Background: the electronics of a bench gripper sit on a slotted beam, just behind a higher rail. This part carries them.

Datum: a point on the beam's top, 17.4 mm behind the rail's rear face. x runs along the beam, y away from the rail.
- The circuit board is 100 × 40 mm, centred at x 17, y 6.5. Its fixing holes for M2.5 are at x ±29.5, y ±10, and at x 63.5, y −10 and 23.
- The board's underside needs at least 5 mm of air below it for soldered leads, which come through in rows at y −11, −4, 18.5 and 21.
- The beam's slot runs at y 1.65 and takes M5 nuts. The beam ends at y 20.7.
- Plugs are pushed on from above by hand.
- Nothing may touch the rail.
- Five a year, in a dry room.

The board is wider than the beam, so it needs a tray that reaches past the beam's edge. A flat sheet does it: 2 mm 5052-H32, laser-cut without bends, anodised black.

At 104 × 44 mm the plate stands out 2 mm around the board and shields its edges. Its front edge lies at y −15.5, which leaves 1.9 mm to the rail. At the rear it overhangs the beam by 7.8 mm, short enough for 2 mm sheet to take the push of a plug.

Six 4.2 mm holes under the board's fixing points take pressed-in standoffs, which hold the M2.5 threads. They are 8 mm long, 2 mm of it in the plate, so 6 mm of air is left. These seats are drilled after the laser, since a press fit wants a truer hole. Two 5.5 mm holes at x −15 and 50 lie over the slot for M5 button-head screws, whose heads stay below the board. At 2.75 mm high they leave only 3.25 mm of air there, but at 9.5 mm across they reach from y −3.1 to 6.4, so no soldered lead stands over them.

The part in build123d (millimetres):

```python
"""Board plate."""

from build123d import *

PROFILE = 38.1
BEAM_Y = 1.5 * PROFILE
SHEET = 2
M5_CLEAR = 5.5
BOARDS_AT = (-5, 55.5)
PCB_R = 2
STACK_HOLES = [(x, y) for x in (-29.5, 29.5) for y in (-10, 10)]
BUS_BOARD, BUS_BOARD_AT = (100, 40), (17, 6.5)
BUS_HOLES = [(63.5, -10), (63.5, 23)]
CLINCH_D = 4.2
BOARD_BOLTS = [(x, BEAM_Y - BOARDS_AT[1]) for x in (-15, 50)]

with BuildPart() as plate:
    with BuildSketch():
        with Locations(BUS_BOARD_AT):
            RectangleRounded(BUS_BOARD[0] + 4, BUS_BOARD[1] + 4, 2 * PCB_R)
        with Locations(*STACK_HOLES, *BUS_HOLES):
            Circle(CLINCH_D / 2, mode=Mode.SUBTRACT)
        with Locations(*BOARD_BOLTS):
            Circle(M5_CLEAR / 2, mode=Mode.SUBTRACT)
    extrude(amount=SHEET)

result = plate.part
```
